A motor on our exhibition machine has a brake on its rear end, and it needs a neat closed cap.

Measure from the motor's mounting flange. The motor's cooling fins are 104 mm across and run from 16 to 110 mm. Two opposite fins have M4 threads pointing outward, at 100 mm. The brake, 56 mm across, sits behind the fins; its screw heads end at 144 mm. On the motor's side, a cable plug takes the room up to 80 mm and must stay free to unscrew.

The cap keeps fingers off the turning parts and carries no load beyond a knock. It faces the visitors. Quantity: four a year, with no money for press tools.

The motor is round, so a spun cup suits it: four a year need only a mandrel, and there is no seam to dress. I use 1.2 mm 5052, trimmed and drilled after spinning, then tumbled and powder coated black.

The inside is 104.4 mm across, a 0.2 mm slip fit all round over the fins, which centre the cup. It is 62 mm long overall. With its rim at 88 mm it overlaps the fins by 22 mm and stays 8 mm clear of the cable plug. Its closed end then lies 4.8 mm beyond the brake's screw heads.

Two 4.5 mm holes, 12 mm from the rim, meet the threads in the fins. The 12 mm inside radius at the closed end lets the sheet flow over the mandrel and stays well outside the 56 mm brake.

The model, in build123d:

```python
"""Brake cowl. A spun cup; its closed end's inside is z = 0 and it opens toward +z."""

from types import SimpleNamespace as Sizes
from build123d import *

CLEAR = {3: 3.4, 4: 4.5, 5: 5.5, 6: 6.6, 8: 9}  # ISO 273 medium
LARGE_FLANGE = Sizes(side=90, d=120, circle=104, screw=6, spigot=83, t=8)  # 90 mm motor frame
LIFT_MOTOR = Sizes(flange=LARGE_FLANGE, d=92, l=112, wall=4, shield=12, core=48, bore=46, fin=104, tail=8, tail_l=14,
                   shaft=12, shaft_l=37, bearing=Sizes(d=28, w=8), socket=(17, -1, 70, -1))
COWL = Sizes(t=1.2, l=62, radius=12, start=88, screw_z=12, play=0.2)
COWL_R = LIFT_MOTOR.fin / 2 + COWL.play + COWL.t
X, Y, Z = Vector(1, 0, 0), Vector(0, 1, 0), Vector(0, 0, 1)
DOWN = (Align.CENTER, Align.CENTER, Align.MAX)


def at(origin, z_dir=Z, x_dir=None):
    """A place with its z, and if it matters its x, along the given ways."""
    z_dir = Vector(z_dir)
    return Plane(origin=origin, z_dir=z_dir, x_dir=x_dir or (Y if abs(z_dir.X) > 0.9 else X)).location


def drilled(d, depth):
    """A hole down from each current location."""
    Cylinder(d / 2, depth, align=DOWN, mode=Mode.SUBTRACT)


def bent(corners, t, radius):
    """The section of a bent sheet, from the corners of its outside, which turns to the left."""
    with BuildSketch() as section:
        with BuildLine():
            FilletPolyline(*corners, radius=radius + t)
            offset(amount=t, side=Side.LEFT)
        make_face()
    return section.sketch


r, c = COWL_R, COWL
with BuildPart() as cowl:
    with BuildSketch(Plane.XZ):
        add(bent([(0, -c.t), (r, -c.t), (r, c.l - c.t)], c.t, c.radius))
    revolve(axis=Axis.Z)
    with Locations(at((r, 0, c.l - c.t - c.screw_z), X)):
        drilled(CLEAR[4], 2 * r)

result = cowl.part
```
